A small tracked rover has a box frame, and this piece is one of its two long sides. 1,000 a year. Datum: the middle of its outer face; x runs along the rover.

- Two gearmotors bolt inside, each on a seat 9 mm thick, with axles at x = ±95.2, mid-height. Each seat has a 16 mm spigot and three M3 screws through it, 14.75 mm (two, 13.4 above and below) and 22.5 mm from the axle towards the middle. Each motor must shift 1 mm either way along x.
- Each motor reacts 1.6 N m when stalled.
- Panels lie on top and underneath, 50.8 mm apart. Their M3 screws are at x = ±69, 8.6 mm inboard on top and 21.6 mm below.
- End channels, 51.3 mm high inside with 8 mm bevels, slip over both ends. Their inner faces are at x = ±123.5; their M3 screws are at x = ±110, 8.6 mm inboard, top and bottom.
- Nobody can hold a nut inside the closed box.
- The middle of the wall takes brackets, on 8 mm and 2.3 mm holes at 16.7 mm pitch.
- Dry rooms; low mass matters.

The box needs a wall for the motors and two ledges for the panels, so the piece is a channel. At 1,000 a year it is laser-cut from 1.52 mm aluminium 5052, bent twice and anodised.

- The flanges are 27 mm deep. The lower panel's screws, 21.6 mm in, keep 3.3 mm of metal between hole and edge.
- The sheet is too thin for M3 threads, so eight 4.2 mm holes take clinch nuts.
- Slots 16.2 mm and 3.4 mm wide let spigot and screws slide 1 mm each way. Their edges still carry the torque, even if the screw furthest from the axle, which takes up its play first, bears alone: 1,600 N mm over 22.5 mm is 71 N. On 3 x 1.52 mm that is 16 MPa.
- The flanges stop at x = ±115. The wall runs on to ±123.1 with its corners cut off, and so closes the ends of the bevelled channels, but for a gap of about 3 x 3 mm at each corner, just past the flange's end.
- A group of 8 mm and 2.3 mm holes sits in the middle of the wall.

CAD program (build123d, mm):

```python
"""Side member. A channel: x along the rover, the wall's outer face on z = 0, the flanges toward +z."""

import math
from build123d import *

PITCH = 27.2
LINKS = 26
TEETH = 12
SPIGOT_PLAY = 0.2
SHAFT_OFFSET = 7.0
MOTOR_SCREW_CIRCLE, MOTOR_HOLE_ANGLES = 31.0, range(0, 360, 60)
MOTOR_SCREW_ANGLES = (120, 180, 240)  # the three of the gearhead's six holes that a key still reaches with the track's sprocket on
SEAT_SPIGOT_D = 16.0
TAKE_UP = 1.0  # each seat slides so far each way in the wall's slots: together 4 of track, more or less
FRAME_L, FRAME_W, SIDE_H = 250.0, 203.2, 50.8
SHEET_T = 1.52  # 0.06 inch
BEND_R = 1.6
NEST_PLAY = 0.5  # of a side member in an end member, for the scatter of their bends; the corner screws close it
END_H = SIDE_H + 2 * SHEET_T + NEST_PLAY
END_CHAMFER = 8.0
SIDE_FLANGE = 27.0
SIDE_FLANGE_L = 230.0
SEAM = 0.4
SCREW_Y = 93.0
FLOOR_SCREW_Y = 80.0  # between the tracks
CORNER_SCREW_X, PANEL_SCREW_X = 110.0, 69.0
M3_CLEAR, CLINCH_HOLE = 3.4, 4.2
BRACKET_PITCH, BRACKET_BORE, BRACKET_HOLE = 16.7, 8.0, 2.3
STRAIGHT_LINKS = (LINKS - TEETH) // 2
AXLE_X = STRAIGHT_LINKS * PITCH / 2


def polar(r, degrees):
    return r * math.cos(math.radians(degrees)), r * math.sin(math.radians(degrees))


MOTOR_HOLES = {a: (polar(MOTOR_SCREW_CIRCLE / 2, a)[0] - SHAFT_OFFSET, polar(MOTOR_SCREW_CIRCLE / 2, a)[1]) for a in MOTOR_HOLE_ANGLES}
MOTOR_SCREWS = [MOTOR_HOLES[a] for a in MOTOR_SCREW_ANGLES]


def bracket_group():
    with BuildSketch() as group:
        with GridLocations(BRACKET_PITCH, 0, 3, 1):
            Circle(BRACKET_BORE / 2)
        with GridLocations(BRACKET_PITCH, BRACKET_PITCH, 3, 2):
            Circle(BRACKET_HOLE / 2)
        with GridLocations(BRACKET_PITCH, 0, 4, 1):
            Circle(BRACKET_HOLE / 2)
    return group.sketch


def side_web():
    """The side member's wall, shaped at its ends to close the end members, with slots for the motor seats."""
    half_l, half_h = FRAME_L / 2 - SHEET_T - SEAM, SIDE_H / 2 - BEND_R - SHEET_T
    cut = END_CHAMFER - (END_H / 2 - half_h) + SHEET_T * math.sqrt(2) - SHEET_T + SEAM
    with BuildSketch() as web:
        Rectangle(2 * half_l, 2 * half_h)
        chamfer(web.vertices(), cut)
        add(bracket_group(), mode=Mode.SUBTRACT)
        with Locations(Pos(AXLE_X, 0), Rot(0, 0, 180) * Pos(AXLE_X, 0)):
            SlotCenterToCenter(2 * TAKE_UP, SEAT_SPIGOT_D + SPIGOT_PLAY, mode=Mode.SUBTRACT)
            with Locations(*MOTOR_SCREWS):
                SlotCenterToCenter(2 * TAKE_UP, M3_CLEAR, mode=Mode.SUBTRACT)
    return web.sketch


CLINCH_AT = {up: [(e * x, y) for e in (-1, 1) for x, y in ((CORNER_SCREW_X, SCREW_Y), (PANEL_SCREW_X, panel_y))] for up, panel_y in ((1, SCREW_Y), (-1, FLOOR_SCREW_Y))}

with BuildPart() as side:
    extrude(side_web(), amount=SHEET_T)
    with BuildSketch(Plane.YZ) as section:
        with Locations((0, SIDE_FLANGE)):
            RectangleRounded(SIDE_H, 2 * SIDE_FLANGE, BEND_R + SHEET_T)
            RectangleRounded(SIDE_H - 2 * SHEET_T, 2 * (SIDE_FLANGE - SHEET_T), BEND_R, mode=Mode.SUBTRACT)
            Rectangle(SIDE_H, 2 * SIDE_FLANGE, align=(Align.CENTER, Align.MIN), mode=Mode.SUBTRACT)
        Rectangle(SIDE_H - 2 * (BEND_R + SHEET_T), 2 * SIDE_FLANGE, mode=Mode.SUBTRACT)
    extrude(amount=SIDE_FLANGE_L / 2, both=True)
    for up, nuts in CLINCH_AT.items():
        with BuildSketch(Plane.XZ):
            with Locations(*[(x, FRAME_W / 2 - y) for x, y in nuts]):
                Circle(CLINCH_HOLE / 2)
        extrude(amount=SIDE_H, dir=(0, up, 0), mode=Mode.SUBTRACT)

result = side.part
```
